Behind the cover of a ceiling lamp we need a hidden fixing piece. An electrician screws it to whatever ceiling box is there, with 4 mm screws 50.8, 60 or 70 mm apart, and then hangs the cover from it.

Work from its centre. Two M4 studs stand up from it, 75 mm apart on a line through the centre; a third M4 stud takes the earth wire. All three are self-clinching, need 4.0 mm holes and sit flush underneath. The cover is a round cup, 108 mm inside, and closes against the ceiling, so the piece has to lie flat and the house cable must find its way past it.

The worst load is a yank on the lamp, 112 N downward, shared by the two studs. Dry indoor air; never seen. 50,000 a year.

Nobody sees it and it only has to be stiff and earthed, so it is a flat blank of galvanised steel, 100 × 26 × 1.9 mm, pierced and blanked in a press. At 26 wide it leaves most of the cup free for the cable.

The box screws and the studs want the same places, so I stagger them. Two slots, 34 × 4.5, lie 6 mm to opposite sides of the centreline. They accept screws from 32 to 89 apart, which covers all three boxes. The studs' line is turned 9°, which puts each stud beside a slot. The earth stud has its own hole at 23 along, 6 across.

The 50.8 box is the worst, with the studs 12.4 mm outside the screws: 56 × 12.4 = 690 N mm. The narrowest section, at the earth stud, is 26 − 4.5 − 4 = 17.5 wide, with a modulus of 10.5 mm³. That makes 66 MPa, well below yield.

The model, in CadQuery:

```python
"""Strap."""

import cadquery as cq

STUD_X = 37.5
STUD_D = 4
STUD_HOLE = 4.5
STRAP_L, STRAP_W, STRAP_T, STRAP_SKEW = 100, 26, 1.9, 9  # lies flat on the ceiling; the house's cable comes in beside it
SLOT_X, SLOT_L, SLOT_Y = 29.5, 34, 6  # for ceiling boxes with screws 50.8 (BS 4568), 60 (DIN 49073) or 70 to 89 apart
EARTH_X = 23

result = (
    cq.Workplane("XY")
    .box(STRAP_L, STRAP_W, STRAP_T, centered=(True, True, False))
    .edges("|Z")
    .fillet(3)
    .faces(">Z")
    .workplane()
    .pushPoints([(SLOT_X, -SLOT_Y), (-SLOT_X, SLOT_Y)])
    .slot2D(SLOT_L, STUD_HOLE)
    .cutThruAll()
    .polarArray(STUD_X, STRAP_SKEW, 360, 2)
    .hole(STUD_D)
    .pushPoints([(EARTH_X, SLOT_Y)])
    .hole(STUD_D)
)
```
